Each wheel of a six-wheel robot rides on two vertical guide shafts that slide through a block on the hull. This part ties the shafts' lower ends together and takes the suspension's push.

Requirements, from the midpoint between the shafts:

- Shafts: 12 mm hollow, tapped M6 in the end, at ±20 mm. They must stay parallel.
- Dampers: at ±51 mm on the same line, each with an M8 stud 9 mm long pointing down. A spring 20 mm across stands round each damper and pushes down with up to 134 N.
- Rubber buffer rings, 22 mm across, sit round the shafts and need a flat seat.
- The hull's wall passes 14 mm behind the shafts' line, and the steered tyre comes within 15 mm in front of it.
- Road spray and disinfectant reach it.
- Volume: 600 a year.

Four points on one line ask for a plain bar. I mill it from 6061-T6 flat, 124 × 26 × 10 mm, with 10 mm corner radii. The 26 mm width leaves 1 mm to the hull and 2 mm to the tyre's limit.

Thickness follows the threads: the dampers' 9 mm studs screw into M8 holes that go right through 10 mm. Strength would allow less. A spring's 134 N acts 31 mm from its shaft, 4.2 Nm, and even at the shaft's socket that is under 20 MPa.

Each shaft stands in a socket 12.03 mm across and 4 mm deep, which locates it sideways, while an M6 screw from below pulls it onto the socket's floor. The slip fit lets the plate go on last, over shafts that are already in their bushings. Sockets, threads and outline are cut in one clamping, so their spacing doesn't depend on turning the piece over. The top is otherwise flat for springs and buffers.

Against spray and disinfectant the plate is black anodised after milling. The layer narrows the sockets a little, so their 12.03 mm is the size after anodising.

The model, in build123d:

```python
"""Foot plate.

The origin is on the floor under the wheel's steering axis, with +y toward the hull and +z up.
The midpoint between the shafts is at x = 0, y = 68, and the plate's underside is at z = 97.
"""

from build123d import *

GUIDE_Y, ROD_X, SPRING_X = 68, 20, 51
ROD_SOCKET_D = 12.03
EAR_HALF = 62
FOOT_Z, FOOT_T, FOOT_W, FOOT_SOCKET = 97, 10, 26, 4
FOOT_TOP = FOOT_Z + FOOT_T
CLEAR = {3: 3.4, 4: 4.5, 5: 5.5, 6: 6.6, 8: 9.0}
AIM = {"+X": (0, 90, 0), "-X": (0, -90, 0), "+Y": (-90, 0, 0), "-Y": (90, 0, 0), "+Z": (0, 0, 0), "-Z": (180, 0, 0)}
SIDES = (-1, 1)


def at(x, y, z, aim="+Z"):
    return Location((x, y, z), AIM[aim])


def outline(plane, corners):
    """A sketch through corners; a third number rounds its corner."""
    with BuildSketch(plane) as sketch:
        Polygon(*[c[:2] for c in corners], align=None)
        for x, y, radius in (c for c in corners if len(c) > 2):
            fillet(sketch.vertices().sort_by_distance((x, y, 0))[0], radius)
    return sketch.sketch


def prism(plane, corners, length, both=False, mode=Mode.ADD):
    extrude(outline(plane, corners), amount=length, dir=plane.z_dir, both=both, mode=mode)


def rectangle(x0, x1, y0, y1, radius=0):
    return [(x, y, radius) if radius else (x, y) for x, y in ((x0, y0), (x1, y0), (x1, y1), (x0, y1))]


def holes(places, diameter, depth):
    with Locations(*places):
        Hole(diameter / 2, depth)


FOOT_OUTLINE = rectangle(-EAR_HALF, EAR_HALF, GUIDE_Y - FOOT_W / 2, GUIDE_Y + FOOT_W / 2, 10)

with BuildPart() as plate:
    prism(Plane.XY.offset(FOOT_Z), FOOT_OUTLINE, FOOT_T)
    rods = [at(side * ROD_X, GUIDE_Y, FOOT_TOP) for side in SIDES]
    holes(rods, ROD_SOCKET_D, FOOT_SOCKET)
    holes(rods, CLEAR[6], FOOT_T)
    holes([at(side * SPRING_X, GUIDE_Y, FOOT_TOP) for side in SIDES], 8, FOOT_T)  # M8 for the dampers

result = plate.part
```
